A robot's wheel hangs outside its bearings on this axle. Positions are in mm from the robot's middle.
- Ball bearings 6001 (12 x 28 x 8): 13 to 21, and 131 to 139. Their inner rings turn with the axle; their outer rings can slide in their housings.
- Belt pulley, bored 12 with a 4 mm keyway: 26 to 47.
- Spacer ring, bored 12.1: 139 to 142.5.
- Wheel hub, bored 12 with a 4 mm keyway: from 142.5, middle at 168. A washer bears on it at 187.5, held by an M5 screw in the axle's end.
- An identical axle comes from the other side. Stay beyond 5.
- Wheel load: 600 N, in a hard stop 850 N, up to 17 either side of the wheel's middle.
- Torque 2.5 N m, peak 5 N m. Belt pull about 250 N.
- Side thrust from the wheel's slanting rollers: 50 N, peak 100 N, at the floor, 50 below the axle.
- Wheel and bearings must be replaceable.
- 200 a year.

Bending decides this axle. With the contact at its outermost, the load acts 185 - 135 = 50 mm beyond the outer bearing's middle. The side thrust, 50 mm below the axle, can add to it. On 12 mm that is (600 x 50 + 50 x 50) / 170 = 191 MPa, reversed with every turn, and (850 x 50 + 100 x 50) / 170 = 279 MPa in a hard stop. The bearing's shoulder sits right beside it and raises the local stress, so I use 42CrMo4 instead of plain carbon steel, quenched and tempered to at least 1000 MPa.

With a square corner, even that steel is not enough. A corner of 0.1 mm, as a sharp tool leaves it, would raise the stress about 2.7 times in fatigue, to some 515 MPa; the turned steel bears about 350 MPa. The axle could crack there and drop the wheel. So the shoulder's face has a relief, 1 mm deep and out to 14.2 mm across, with a 1 mm round at its root. The factor is then about 1.6 and the stress about 310 MPa, 40 below what the steel bears, and the bearing still has the shoulder from 14.2 to 16 mm to sit against. A hard stop reaches about 450 MPa, but only for a turn or two.

It is turned from bright bar bought quenched and tempered, 177.5 mm long, and blackened. Between pulley and outer bearing it is 16 mm thick. That stiffens it and gives both a shoulder. The end screw pulls hub, spacer and bearing ring together against the outer one.

The bearing seats are 12.01 mm for a press fit. Under the wheel it is 11.97 mm, so the hub slides off by hand. A circlip groove holds the inner bearing.

Two keyseats, 2.5 mm deep, are milled on the same side. The M5 thread is 8.5 mm deep.

The model, in FreeCAD:

```python
"""Long axle."""

import FreeCAD as App
import Part
from FreeCAD import Vector

THIN = 2
LEAD_IN = 0.5
PITCH = {2.5: 0.45, 3: 0.5, 4: 0.7, 5: 0.8, 6: 1, 8: 1.25}
TOWER_TRACK = 168
HUB_HALF = 23.5
HUB_RECESS = 6
SLIP_FIT = 0.03
JOURNAL_FIT = 0.01  # k6 in a bearing's turning inner ring; its outer ring slides in an H7 seat
AXLE_D, AXLE_BODY_D, AXLE_START = 12, 16, 9.5
RELIEF_D, RELIEF = 14.2, 1  # in the outer bearing's shoulder; its depth is also the round at its root
BEARING_W = 8
CHEEK_T = 12
CHEEK_AT = 13
RING_L = 3.5
AXLE_TAP = 8.5
WHEEL_TO_CHEEK = HUB_HALF + THIN + RING_L + CHEEK_T
WHEEL_TO_END = HUB_HALF + THIN - HUB_RECESS
KEY_W = 4
KEY_DEPTH = 2.5
PULLEY_KEY_L = 16
HUB_KEY_L = 20
CLIP = {12: (11.5, 1, 1.1), 20: (19, 1.2, 1.3)}  # DIN 471: groove, thickness, groove width
PULLEY_AT = 26
WHEEL_PULLEY_L = 21
PULLEY_KEY_AT = PULLEY_AT + WHEEL_PULLEY_L / 2


def tapped(shape, places, d, depth):
    """Blind threads, drilled three pitches deeper."""
    down = Vector(0, 0, -1)
    for place in places:
        shape = shape.cut(Part.makeCylinder(d / 2, depth, place, down))
        shape = shape.cut(Part.makeCylinder((d - PITCH[d]) / 2, depth + 3 * PITCH[d], place, down))
    return shape


def turned(*outline):
    """Revolves an outline of (diameter, z) about z."""
    points = [Vector(d / 2, 0, z) for d, z in outline]
    half = Part.Face(Part.makePolygon(points + points[:1]))
    return half.revolve(Vector(0, 0, 0), Vector(0, 0, 1), 360)


def key_slot(x, z, length):
    r, h = KEY_W / 2, (length - KEY_W) / 2
    a, b = Vector(x, -r, z - h), Vector(x, r, z - h)
    c, d = Vector(x, r, z + h), Vector(x, -r, z + h)
    outline = Part.Wire([
        Part.Arc(a, Vector(x, 0, z - length / 2), b).toShape(),
        Part.LineSegment(b, c).toShape(),
        Part.Arc(c, Vector(x, 0, z + length / 2), d).toShape(),
        Part.LineSegment(d, a).toShape(),
    ])
    return Part.Face(outline).extrude(Vector(KEY_W, 0, 0))


def axle(track):
    """z is measured from the middle of the robot. 42CrMo4, quenched and tempered to at least 1000 MPa."""
    (groove, _, width), c = CLIP[AXLE_D], LEAD_IN
    pulley, bearing, end = PULLEY_AT + WHEEL_PULLEY_L, track - WHEEL_TO_CHEEK + CHEEK_T - BEARING_W, track + WHEEL_TO_END - 0.5
    d, wheel_d = AXLE_D + JOURNAL_FIT, AXLE_D - SLIP_FIT
    shaft = turned((0, AXLE_START), (d - 2 * c, AXLE_START), (d, AXLE_START + c), (d, CHEEK_AT - width), (groove, CHEEK_AT - width), (groove, CHEEK_AT), (d, CHEEK_AT),
                   (d, pulley), (AXLE_BODY_D, pulley), (AXLE_BODY_D, bearing), (RELIEF_D, bearing), (RELIEF_D, bearing - RELIEF), (d, bearing - RELIEF), (d, bearing + BEARING_W + 1), (wheel_d, bearing + BEARING_W + 2),
                   (wheel_d, end - c), (wheel_d - 2 * c, end), (0, end))
    root = [e for e in shaft.Edges
            if isinstance(e.Curve, Part.Circle)
            and abs(e.Curve.Radius - d / 2) < 1e-4
            and abs(e.Curve.Center.z - (bearing - RELIEF)) < 1e-4]
    shaft = shaft.makeFillet(RELIEF, root)  # bending is greatest here
    for z, length in ((PULLEY_KEY_AT, PULLEY_KEY_L), (track, HUB_KEY_L)):
        shaft = shaft.cut(key_slot(AXLE_D / 2 - KEY_DEPTH, z, length))
    return tapped(shaft, [Vector(0, 0, end)], 5, AXLE_TAP)


def make_long_axle():
    return axle(TOWER_TRACK)


result = make_long_axle()
Part.show(result)
```
